- Clamps the outer ring of a robot's tool bearing and carries the seal in front of it.
- Datum: the tool axis, on the front face of the ring, which is 55 mm across. Forward is positive.
- The housing has a 60 mm spigot round the ring, ending at −0.15, and a shoulder at −2.15 with six M3 threads on 67 mm, one at the top.
- The tool flange, 50 mm across, turns in the middle. Its seal is 50 × 58 × 4.
- Four M5 screws with 8.5 mm heads, 18° either side of top and bottom at radius 38.5 mm, must stay reachable.
- Fork cheeks pass 36 mm either side. The next part ahead starts at +9.
- Tilting moment up to 70 N·m. Spatter outside, grease inside.
- A zero mark is needed on the left.
- 3,000 a year.

A turned ring of C45, blackened, 76 mm across and 8 mm deep, does both jobs. It reaches from −2 to +6, which leaves 3 mm to the part ahead.

Its 60 mm recess slips over the housing's spigot and centres the seal's seat on the bearing. Inside the recess, a lip bored to 51 mm presses on the ring. The ring stands 0.15 mm proud, so the screws load the ring before the housing, and it can't creep. The flange has half a millimetre of room all round.

70 N·m across 55 mm is about 1.3 kN, little for six M3. Their heads are sunk 3 mm. Starting them at the top keeps them off the two flats, 70 mm apart, which pass the fork.

Four 10 mm notches in the rim let the M5 heads and a key through, so the whole tool unit comes off without opening its bearing. The zero mark is engraved in the front face.

The model, in build123d:

```python
"""Bearing retainer.

z runs forward along the tool axis from the wrist's centre; the front face of the bearing's ring, the datum, is at z = 88. x points left, y to the top.
"""

import math
from collections import namedtuple
from build123d import *

FRONT, LEFT, UP = Vector(1, 0, 0), Vector(0, 1, 0), Vector(0, 0, 1)
CUT = Mode.SUBTRACT
Holes = namedtuple("Holes", "kind points out d depth")  # kind: drill, flat, pocket, bore (H7, with lead-in), ream, tap, or either of these through
Bearing = namedtuple("Bearing", "bore outer width")
Tick = namedtuple("Tick", "start end out")  # an engraved line


def spot(point, out=UP, turn=0):
    """The plane at a point that faces out, turned about the positive axis of that direction."""
    axis = Vector(*(abs(v) for v in out))
    start = LEFT if axis.X else UP if axis.Y else FRONT
    return Plane(Vector(point), start.rotate(Axis((0, 0, 0), axis), turn), out)


def polar(centre, out, radius, angle):
    return Vector(centre) + spot(centre, out, angle).x_dir * radius


def ring(centre, out, circle, count, start=0):
    return [polar(centre, out, circle / 2, start + k * 360 / count) for k in range(count)]


def level(points, out, height):
    """The points, shifted along the axis of out to that coordinate."""
    axis = Vector(*(abs(v) for v in out))
    return [Vector(p) + axis * (height - Vector(p).dot(axis)) for p in points]


FLANGE_X = 100
PITCH = {3: 0.5, 4: 0.7, 5: 0.8, 6: 1, 8: 1.25, 10: 1.5, 12: 1.75}
CLEAR = {3: 3.4, 4: 4.5, 5: 5.5, 6: 6.6, 8: 9, 10: 11, 12: 13.5}
CAP_HEAD = {3: (5.5, 2.5), 4: (7, 3), 5: (8.5, 4), 6: (10, 5), 8: (13, 6), 10: (16, 8), 12: (18, 10)}  # ISO 4762: head, key
LEAD_IN = 0.5
NIP = 0.15
TICK_DEPTH = 0.6
WRIST_HALF = 35
UNIT_D = 86
UNIT_NOSE_D = 76
UNIT_SEAT = 65
UNIT_FACE = 88
RETAINER_T = 8
J6_SEAL = Bearing(50, 58, 4)
TOOL_D = 50
UNIT_SCREWS = [polar((0, 0, 0), FRONT, 38.5, a) for a in (72, 108, 252, 288)]
C = LEAD_IN


def sunk(points, out, d, thickness):
    """Holes for cap screws with their heads flush."""
    return [Holes("drill", points, out, CLEAR[d], thickness), Holes("flat", points, out, CAP_HEAD[d][0] + 1, d)]


def round_z(points, height):
    """Points about the wrist's x axis, as seen from a piece that is turned round z."""
    return [Vector(p.Y, p.Z, height) for p in points]


RETAINER_CIRCLE = 67
RETAINER_PILOT, RETAINER_LAP = 60, 2  # the housing's spigot centres the retainer and its seal
RETAINER_BACK = UNIT_FACE - RETAINER_LAP
RETAINER_TAPS = Holes("tap", ring(UP * (RETAINER_BACK - NIP), UP, RETAINER_CIRCLE, 6, 30), UP, 3, 6)
UNIT_FLUTES = Holes("pocket", round_z(UNIT_SCREWS, RETAINER_BACK), UP, 10, RETAINER_BACK - UNIT_SEAT)
RETAINER_FACE = RETAINER_BACK + RETAINER_T
RETAINER = [(TOOL_D + 1, UNIT_FACE), (RETAINER_PILOT, UNIT_FACE), (RETAINER_PILOT, RETAINER_BACK, 0.3), (UNIT_NOSE_D, RETAINER_BACK, C), (UNIT_NOSE_D, RETAINER_FACE, 1),
            (J6_SEAL.outer, RETAINER_FACE, 0.3), (J6_SEAL.outer, RETAINER_FACE - J6_SEAL.width), (TOOL_D + 1, RETAINER_FACE - J6_SEAL.width)]
RETAINER_HOLES = [*sunk(level(RETAINER_TAPS.points, UP, RETAINER_FACE), UP, 3, RETAINER_T), Holes("pocket", round_z(UNIT_SCREWS, RETAINER_FACE), UP, UNIT_FLUTES.d, RETAINER_T)]


def radial(centre, out, angle, inner, outer):
    return Tick(polar(centre, out, inner, angle), polar(centre, out, outer, angle), out)


RETAINER_TICK = radial(UP * RETAINER_FACE, UP, 0, J6_SEAL.outer / 2 + 1.5, WRIST_HALF + 1)


def outline(corners, on=Plane.XY):
    """A sketch of a polygon; a third number rounds that corner."""
    runs = []
    for before, here, after in zip(corners[-1:] + corners, corners, corners[1:] + corners[:1]):
        corner = Vector(here[:2])
        a, b = ((Vector(p[:2]) - corner).normalized() for p in (before, after))
        half, r = math.radians(a.get_angle(b)) / 2, sum(here[2:])
        runs.append([corner + a * r / math.tan(half), corner + (a + b).normalized() * (r / math.sin(half) - r), corner + b * r / math.tan(half)] if r else [corner])
    with BuildSketch(on) as sketch:
        with BuildLine():
            for here, after in zip(runs, runs[1:] + runs[:1]):
                if len(here) == 3:
                    ThreePointArc(*here)
                Line(here[-1], after[0])
        make_face()
    return sketch.sketch


def chamfered(profile):
    """Corners (diameter, height) of a turned profile; a third number chamfers that corner."""
    points = []
    for before, here, after in zip(profile[-1:] + profile, profile, profile[1:] + profile[:1]):
        corner = Vector(here[0] / 2, here[1])
        ends = [corner + (Vector(p[0] / 2, p[1]) - corner).normalized() * here[2] for p in (before, after)] if len(here) > 2 else [corner]
        points += [(2 * p.X, p.Y) for p in ends]
    return points


def revolved(corners, on=Plane.XY, mode=Mode.ADD):
    """Revolves corners (radius, height, rounding) about the plane's normal."""
    revolve(outline(corners, Plane(on.origin, on.x_dir, -on.y_dir)), Axis(on.origin, on.z_dir), mode=mode)


def turned(profile, on=Plane.XY, mode=Mode.ADD):
    revolved([(d / 2, h) for d, h in chamfered(profile)], on, mode)


def tap_drill(d):
    return round(d - PITCH[d] + 0.01, 1)


def drilled(*patterns):
    """Cuts patterns of holes and bores. A blind thread has its tap drill under it."""
    cutters = []
    for kind, points, out, d, depth in patterns:
        section = [(0, 0), (d / 2, 0), (d / 2, -depth), (0, -depth)]
        if kind == "tap":
            r, deep = tap_drill(d) / 2, depth + 2 * PITCH[d]
            section[3:] = [(r, -depth), (r, -deep), (0, -deep - r * math.tan(math.radians(20)))]
        if kind == "bore":
            section[1:2] = [(d / 2 + LEAD_IN, 0), (d / 2, -LEAD_IN)]
        with BuildPart() as hole:
            revolved(section)
        cutters += [spot(p, out, 10) * hole.solid() for p in points]
    add(cutters, mode=CUT)


def engraved(*ticks):
    """Cuts V-grooves of 90 degrees."""
    for start, end, out in ticks:
        with BuildSketch(Plane((start + end) / 2 + out * 0.1, end - start, out)) as line:
            SlotCenterToCenter((end - start).length, 2 * TICK_DEPTH + 0.25)
        extrude(line.sketch, -TICK_DEPTH - 0.1, taper=45, mode=CUT)


def between_cheeks(profile, *holes):
    """A turned piece with two flats, which pass through the forearm's fork."""
    with BuildPart() as piece:
        turned(profile)
        Box(2 * WRIST_HALF, UNIT_D + 2, 2 * FLANGE_X, mode=Mode.INTERSECT)
        for pattern in holes:
            drilled(pattern)
    return piece.part


shape = between_cheeks(RETAINER, *RETAINER_HOLES)
tick = RETAINER_TICK

with BuildPart() as piece:
    add(shape)
    engraved(tick)

result = piece.part
```
